Sprung platform for a camera head, slung under an aircraft's nose. Coordinates are from the rotors' centre, nose +y, mirrored about x = 0.

- Rubber dampers: (26, 143), (42, 143), (32, 70). Each snaps in by a 6 mm neck made for a 2 mm plate.
- Safety posts: 6 mm, at (34, 134). They must never touch in flight; allow 2 mm all round.
- Camera bracket: 24 mm wide, on M3 screws at (0, 134) and (0, 123).
- Controller: 38 × 32 mm, taped underneath at (0, 100).
- Leads: come down from the frame at (16, 67) through a 13 mm grommet.

The head weighs about 0.28 kg and its centre is some 43 mm ahead of the front dampers. Design for 3 g. One per aircraft, 250 a year.

The head overhangs the front row, so the plate works as a lever between the two rows. At 3 g, 8.2 N × 43 / 73 gives 4.8 N at the rear row. That bends the plate with 4.8 × 53 = 254 N·mm at the bracket's rear screw. Even at the narrowest width, 56 mm, that is under 10 MPa in 2 mm sheet. Phenolic laminate is ample, fits the dampers' necks and is routed without special tooling.

The outline follows the fixings. It is 100 mm wide across the front dampers and posts, narrows behind them, and splits into two rear ears. Between the ears it is open for 48 mm, so the leads come down without touching the sprung plate.

Damper holes are 6 mm, to fit the necks. The posts' holes are 10 mm, which gives the 2 mm all round. The bracket's holes are 3.2 mm.

CAD program (CadQuery, mm):

```python
"""Gimbal plate."""

import cadquery as cq

M3_CLOSE = 3.2  # close clearance for an M3 screw
PLATE = 2
DAMPERS = [(26, 143), (42, 143), (32, 70)]
DAMPER_NECK = 6
KEEPER_AT = (34, 134)
KEEPER_HOLE = 10
GIMBAL_PLATE = [(50, 150, 6), (50, 134, 6), (26, 116, 10), (40, 80, 10), (40, 62, 6), (24, 62, 6), (24, 80, 5)]  # right half
BRACKET_SCREWS_Y = (134, 123)


def both_sides(points):
    return [(side * x, *rest) for x, *rest in points for side in (-1, 1)]


def mirrored(half):
    """A closed outline from its right half."""
    return half + [(-x, y, r) for x, y, r in reversed(half)]


KEEPERS = both_sides([KEEPER_AT])


def rounded_plate(corners, thickness):
    """A plate with an outline of (x, y, radius) corners."""
    body = cq.Workplane("XY").polyline([c[:2] for c in corners]).close().extrude(thickness)
    for x, y, radius in corners:
        if radius:
            body = body.edges(cq.selectors.NearestToPointSelector((x, y, thickness / 2))).fillet(radius)
    return body


plate = (
    rounded_plate(mirrored(GIMBAL_PLATE), PLATE)
    .faces(">Z")
    .workplane(origin=(0, 0, 0))
    .pushPoints(both_sides(DAMPERS))
    .hole(DAMPER_NECK)
    .pushPoints(KEEPERS)
    .hole(KEEPER_HOLE)
    .pushPoints([(0, y) for y in BRACKET_SCREWS_Y])
    .hole(M3_CLOSE)
)

result = plate
```
